- What it does: gives the rear cover of a floor sweeper two firm points on the frame.
- Datum: x from the machine's middle, y ahead of the rear axle, z above the floor.
- Frame: a hoop of 25.4 square tube at y −60; its legs' inner faces are at x ±291.9. The member lies at z 740.
- Cover supports: two round posts of 25.4 diameter point rearward from x ±230, each held by an M6 screw put in from the front. Frame errors need 3 mm of float every way.
- Load: a person leans on one post with 200 N, straight forward.
- Quantity: 300 a year.

I take the hoop's own section, square S235 tube of 25.4 × 1.9. It is sawn to 583.8 so that it fits between the legs, and the weld joins equal faces.

Each post gets a 12 mm hole through front and rear walls, so its M6 screw floats 3 mm every way. Wide washers must then carry the clamp load to the tube's side walls.

Leaning on one post, 62 mm from a leg, bends the tube with 200 × 522 × 62 / 584 = 11 N m. With both walls pierced the section modulus is about 750 mm³, so the stress is 15 MPa. A thinner wall would do for strength, but it would be harder to weld to the hoop.

The tube is powder coated with the frame.

The model, in FreeCAD:

```python
"""Rear beam, drawn about its own middle, which lies at x 0, y -60 and z 740 on the machine."""

import FreeCAD as App
import Part
from FreeCAD import Vector

Y = Vector(0, 1, 0)
SIDES = (1, -1)
FRAME_HALF = 330
RAIL = 50.8
RAIL_X = FRAME_HALF - RAIL / 2
TUBE = 25.4
TUBE_WALL = 1.9
REAR_POST_X = 230
FLOAT_HOLE = 12


def rounded_bar(length, side, radius):
    """A square bar along x, centred on the origin, with its long edges rounded."""
    bar = Part.makeBox(length, side, side, Vector(-length / 2, -side / 2, -side / 2))
    long_edges = [e for e in bar.Edges if abs(e.Length - length) < 1e-6]
    return bar.makeFillet(radius, long_edges)


side = TUBE
wall = TUBE_WALL
length = 2 * RAIL_X - TUBE

tube = rounded_bar(length, side, 1.5 * wall)
tube = tube.cut(rounded_bar(length, side - 2 * wall, 0.5 * wall))

posts = [
    Part.makeCylinder(FLOAT_HOLE / 2, 2 * side, Vector(s * REAR_POST_X, -side, 0), Y)
    for s in SIDES
]
for post in posts:
    tube = tube.cut(post)

result = tube
Part.show(result)
```
